Six M4 screws of class 12.9 fix a robot's cast aluminium wrist to the output of its bending reducer, and this part lies under their heads. The screws stand on a 27 mm circle and pass an 8 mm wall of A356 at the bottom of a 38 mm bore. Each is tightened to about 6 kN, because friction alone carries the joint's peak torque of 54 N m. The soft wall must not yield under the heads, which are 7 mm across. Eighty are needed a year.

Friction holds 6 × 6,000 × 0.15 × 0.0135 = 73 N m, so the tightening force is needed and can't be cut. A bare head on a 4.5 mm hole bears on only 23 mm², which gives about 265 MPa, too much for cast A356.

A 2 mm steel ring spreads the load. With a 30° cone, the bearing circle grows from 7 to 9.3 mm and the pressure falls to about 115 MPa. One ring in place of six washers also goes into the deep bore in a single move.

It is laser cut from C45 sheet and blackened. The outside is 37 mm, which leaves 0.5 mm all round in the bore. The inside is 16 mm. That leaves 2.75 mm of metal outside the screw holes and 3.25 mm inside them.

The part in CadQuery (millimetres):

```python
"""J5 bolt ring."""

import cadquery as cq

CLEAR = {3: 3.4, 4: 4.5, 5: 5.5, 6: 6.6, 8: 9, 10: 11, 12: 13.5, 16: 18}

BEND_REDUCER = {"hub_circle": 27, "hub_count": 6}  # strain wave, size 17, flat, with input shaft
WRIST_ROOM = 38
BOLT_RING_T = 2  # spreads the load of the J5 output screws on the casting

result = (
    cq.Workplane("XY")
    .circle(WRIST_ROOM / 2 - 0.5)
    .circle(8)
    .polarArray(BEND_REDUCER["hub_circle"] / 2, 180 / BEND_REDUCER["hub_count"], 360, BEND_REDUCER["hub_count"])
    .circle(CLEAR[4] / 2)
    .extrude(BOLT_RING_T)
)
```
